Make me the disc that breaks spray liquid into droplets on a crop-spraying drone. It spins at up to 16,000 rpm, takes 6 L/min, and its rim should run at about 50 m/s. The motor gives 0.16 N·m continuously.

The shaft points down. Datum is the shaft's shoulder, on which the disc seats; heights go up from there. The shaft is 6 mm, with a flat 2.5 mm from its axis over the lowest 11 mm. Below the shoulder an M4 stud sticks out 8 mm.

Liquid falls from a tube of 5 mm bore, 17.1 mm from the axis, and now and then from two 4 mm drains at 17 mm. The tube is 6 mm outside and ends 7 mm up. The housing's underside is 17 mm up near the middle and comes down to 7 mm at its rim, at a radius of 37.6 mm. The disc must run true. Expect pesticides and fertiliser. 2,000 a year.

Torque limits the size. Flinging 0.1 kg/s off a 30 mm radius at 16,000 rpm takes 0.1 × 1,676 × 0.03² = 0.15 N·m; at 31 mm it would pass the motor's 0.16. So the disc is 60 mm across, and its rim runs at 50 m/s.

The middle is a well of 20 mm radius, so the streams, which reach to 19.6 mm, fall inside it. There the liquid spreads into an even ring and climbs the 2 mm wall to the rim. On the rim 24 ribs, 1.4 mm wide and 3 mm high, bring it up to speed and lead it out.

The hub stands 10 mm above the shoulder, so most of the shaft's flat drives it. A nut on the stud holds the disc.

Acetal is light, and at 50 m/s the spin stress is only a few MPa. It is injection moulded from its middle, so that it fills evenly and comes out round; the stud's hole is drilled where the gate was.

To run true, the disc is centred by the round of its bore, which narrows to 6.03 mm at the shoulder. That lets it sit 0.015 mm off the axis at most, where its 10 g shake the shaft with 0.4 N at full speed; at 6.15 mm it would be 0.07 mm and 2 N. Acetal shrinks by about 2%, which is 0.12 mm here, so the bore's core pin is left a little thick and ground to size after the first shots. The flat only drives, and has more play.

The model, in build123d:

```python
"""Atomizer disc. The liquid spreads round the sunk well and climbs its wall; ribs lead it to the rim. 6 L/min at 16000 rpm take 0.15 N m and 253 W. z = 0 is the underside, 2 mm below the shaft's shoulder."""

from typing import NamedTuple
from build123d import *

FINE_PITCH = 0.75
SPIN_SHAFT_D = 6
SPIN_FLAT = 2.5
DISC_R = 30
DISC_T = 2
DISC_RIBS = 24
WELL_R = 20
WELL_DEEP = 2
Z = Vector(0, 0, 1)
CUT = Mode.SUBTRACT
COARSE = {2.5: 0.45, 3: 0.5, 4: 0.7, 5: 0.8, 6: 1}


class Hole(NamedTuple):
    """A drilled hole; with thread, tapped that deep at the size d."""
    at: tuple
    way: Vector
    d: float
    depth: float
    thread: float = 0
    reamed: bool = False
    blind: bool = False
    fine: bool = False

    @property
    def pitch(self):
        return (FINE_PITCH if self.fine else COARSE[self.d]) if self.thread else 0


def outline(points, radius=0):
    """A closed outline; a third number on a point is the radius of that corner."""
    turn = sum(a[0] * b[1] - a[1] * b[0] for a, b in zip(points, points[1:] + points[:1]))
    with BuildSketch() as shape:
        Polygon(*[p[:2] for p in (points if turn > 0 else points[::-1])], align=None)
        for x, y, *own in points:
            if r := own[0] if own else radius:
                fillet(shape.vertices().sort_by_distance((x, y, 0))[0], r)
    return shape.sketch


def oblong(x0, x1, y0, y1, radius=0):
    return outline([(x0, y0), (x1, y0), (x1, y1), (x0, y1)], radius)


def prism(sketch, z0, z1, draft=0):
    """The sketch at z0, drawn to z1 and narrowing by the draft."""
    solid = Solid.extrude(sketch.faces()[0], Z * abs(z1 - z0))
    if draft:
        solid = solid.draft([face for face in solid.faces() if abs(face.normal_at().Z) < 0.5], Plane.XY, draft)
    return Pos(0, 0, z0) * (solid if z1 > z0 else solid.mirror(Plane.XY))


def pad(sketch, z0, z1, draft=0, mode=Mode.ADD, on=Location()):
    add(on * prism(sketch, z0, z1, draft), mode=mode)


def turned(profile, mode=Mode.ADD, on=Location()):
    """Revolves (radius, z) points about z."""
    add(on * Solid.revolve((Plane.XZ * outline(profile)).faces()[0], 360, Axis.Z), mode=mode)


def drill(holes):
    cuts = []
    for hole in holes:
        base = Plane(hole.at, z_dir=hole.way)
        if hole.thread < hole.depth:
            cuts.append(Solid.make_cylinder((hole.d - hole.pitch) / 2, hole.depth, base))
        if hole.thread:
            cuts.append(Solid.make_cylinder(hole.d / 2, hole.thread, base))
    if cuts:
        add(cuts, mode=CUT)


DISC_HOLES = [Hole((0, 0, 0), Z, 4.2, DISC_T)]
holes = DISC_HOLES

deck = WELL_DEEP + DISC_T
with BuildSketch() as bore:
    Circle(SPIN_SHAFT_D / 2 + 0.111)  # the draft brings it to 6.03 across at the shoulder, where it centres the disc
    with Locations((SPIN_FLAT + 1.17, 0)):
        Rectangle(2, SPIN_SHAFT_D, mode=CUT)
with BuildPart() as disc:
    turned([(0, 0), (WELL_R + 1.2, 0), (WELL_R + 2.2, WELL_DEEP), (DISC_R, WELL_DEEP), (DISC_R - 0.2, deck), (WELL_R + 1, deck), (WELL_R, DISC_T), (5.4, DISC_T, 1), (5.2, 12), (0, 12)])
    add([Rot(0, 0, k * 360 / DISC_RIBS) * prism(oblong(WELL_R + 2, DISC_R - 0.6, -0.7, 0.7), deck - 0.5, deck + 3, 2) for k in range(DISC_RIBS)])
    pad(bore.sketch, 12, DISC_T, 0.55, CUT)  # slides on the shaft, whose flat drives it
    drill(holes)

result = disc.part
```
